Two small motor stations need a common base that rests unfastened on a soft pad, ten sets a year. Measure from the middle of the front edge, y to the rear.

The stations' feet cover x = -75 to -30 and 30 to 75, from y = 0 to 72. M6 screws come down through them at x = -59.5 and 45.5, y = 11.5 and 39.5, and stick out 11.5 mm under the feet. They need threads here and must not touch the pad.

Four M4 cap screws with 7 mm heads enter the feet from below, at x = -42 and 63, y = 14 and 29. They must go in and out with the feet already mounted. Each station's 0.37 kg motor hangs out behind, with its weight at about y = 100, and the set must not tip. The pad allows 200 mm of depth.

The plate is 150 x 105 x 15 mm, milled from 6061-T6 in two set-ups and anodised.

Its width is that of the two feet with the gap between them. Its depth comes from the motors: their weight acts at y = 100, so a plate ending at 105 has even the motors' own centre over it, and the set can't tip backwards. Going further back would only add weight.

The thickness comes from the M6 screws. They reach 11.5 mm in, nearly two diameters of thread, and stay 3.5 mm above the pad. The threads run right through, so there are no blind holes to tap.

Four plain 8 mm holes let the 7 mm heads of the M4 screws pass up into the feet, so those screws can be reached by lifting the set off its pad. The edges of both faces have 0.5 mm chamfers.

The model, in CadQuery:

```python
"""Base plate."""

import cadquery as cq

BASE_W, BASE_D, BASE_T, BASE_CHAMFER = 150, 105, 15, 0.5
FOOT_W = 45
FOOT_LEFT = -21
FOOT_RIGHT = FOOT_LEFT + FOOT_W
STATION_X = (-BASE_W / 2 - FOOT_LEFT, BASE_W / 2 - FOOT_RIGHT)
FOOT_SCREWS = [(-5.5, 11.5), (-5.5, 39.5)]
HOLDER_Y = 9.5
HOLDER_RIGHT = 15.5
LEG_T = 7
LEG_X = HOLDER_RIGHT - LEG_T / 2
LEG_SCREW_Y = (4.5, 19.5)
LEG_BORE = 8
ACCESS_HOLES = [(s + LEG_X, HOLDER_Y + y) for s in STATION_X for y in LEG_SCREW_Y]  # the M4 cap screws go up through the base into the feet

base = (
    cq.Workplane("XY")
    .box(BASE_W, BASE_D, BASE_T, centered=(True, False, False))
    .edges("not |Z")
    .chamfer(BASE_CHAMFER)
    .faces(">Z")
    .workplane(origin=(0, 0, BASE_T))
    .pushPoints([(s + x, y) for s in STATION_X for x, y in FOOT_SCREWS])
    .hole(6)
    .faces(">Z")
    .workplane(origin=(0, 0, BASE_T))
    .pushPoints(ACCESS_HOLES)
    .hole(LEG_BORE)
)

result = base
```
